In an adjustable child's chair, the seat and footrest slide in level grooves in the uprights. This piece hangs under each end of a board and locks it at any depth. The datum is the point on the board's underside midway between two M6 threaded inserts, 26 mm apart along the upright.

- The upright's face is 11 mm outboard. The next groove down begins 22.5 mm below the board; it is 21.5 mm high and 8 mm deep.
- The land between has a notch in its underside, 32 mm long and 4.5 mm deep, with 4 mm end radii.
- Hold 100 N of pull per piece with the screws at 2 N·m. With them a turn loose, still stop the board within 12 mm either way.
- Eased five turns, it must let the board slide out.
- Free room: 19 mm inboard, 38 mm to the front.
- Small fingers reach it from below.
- 20,000 a year.

The piece works as a rocking jaw. An 8 mm heel bears on the board inboard of the screws, and a tongue reaches 7 mm into the lower groove. Beside the heel the top is relieved by 1 mm, so that the tongue bears first and pinches the land against the board.

Each screw pulls 2 / (0.2 × 0.006) = 1.7 kN. About half the pair's pull reaches the tongue, 1.6 kN; at a friction of 0.3 that holds some 480 N against the 100 N asked.

For the loose case, a hole takes an 8 mm dowel, half sunk in the tongue, which stands 4 mm up into the notch. The tongue is 15.5 mm thick, so it has 6 mm to drop in the groove, and five turns clear the dowel.

It is beech, 72 × 36 × 38 mm, sawn off the end of a strip so that the grain runs into the tongue. The lower edges are rounded to 8 mm for fingers.

CAD program (CadQuery, mm):

```python
"""Cleat. A clamp jaw that goes with its board into any groove but the lowest; its grain runs along Y, toward the upright.
Two screws rock it on its heel, so that its tongue, in the next groove down, pinches the land against the board."""

import cadquery as cq

INSIDE = 402
BOARD = 21
PLAY = 0.5
PITCH = 44
LAND = PITCH - BOARD - PLAY
CLEAT_X = 190
CLEAT_L = 72
CLEAT_W = 36
CLEAT_H = 38
CLEAT_R = 10
CLEAT_EDGE = 8
HEEL = 8
RELIEF = 1
CLEAT_SCREWS = (-13, 13)
DOWEL_D = 8
DOWEL_L = 25
FIT = 0.5
BOLT_HOLE = 6.6
CLEAT_STEPS = [(HEEL - CLEAT_W / 2, RELIEF), (INSIDE / 2 - FIT - CLEAT_X, LAND)]
DOWEL = (0, CLEAT_W / 2, -LAND)
FAR = 600  # a length that runs clear past a piece

cleat = (
    cq.Workplane("XY")
    .rect(CLEAT_L, CLEAT_W)
    .extrude(-CLEAT_H)
    .edges("|Z")
    .fillet(CLEAT_R)
    .faces("<Z")
    .edges()
    .fillet(CLEAT_EDGE)
)
for y, depth in CLEAT_STEPS:
    step = cq.Workplane("XY", origin=(0, y, -depth)).box(FAR, CLEAT_W, depth, centered=(True, False, False))
    cleat = cleat.cut(step)

screws = (
    cq.Workplane("XY")
    .pushPoints([(x, 0) for x in CLEAT_SCREWS])
    .circle(BOLT_HOLE / 2)
    .extrude(-FAR)
)
cleat = cleat.cut(screws)

# half sunk in the tongue; the other half stands in a stop notch
dowel = cq.Workplane("XZ", origin=DOWEL).circle(DOWEL_D / 2).extrude(DOWEL_L + 1)
cleat = cleat.cut(dowel)

result = cleat
```
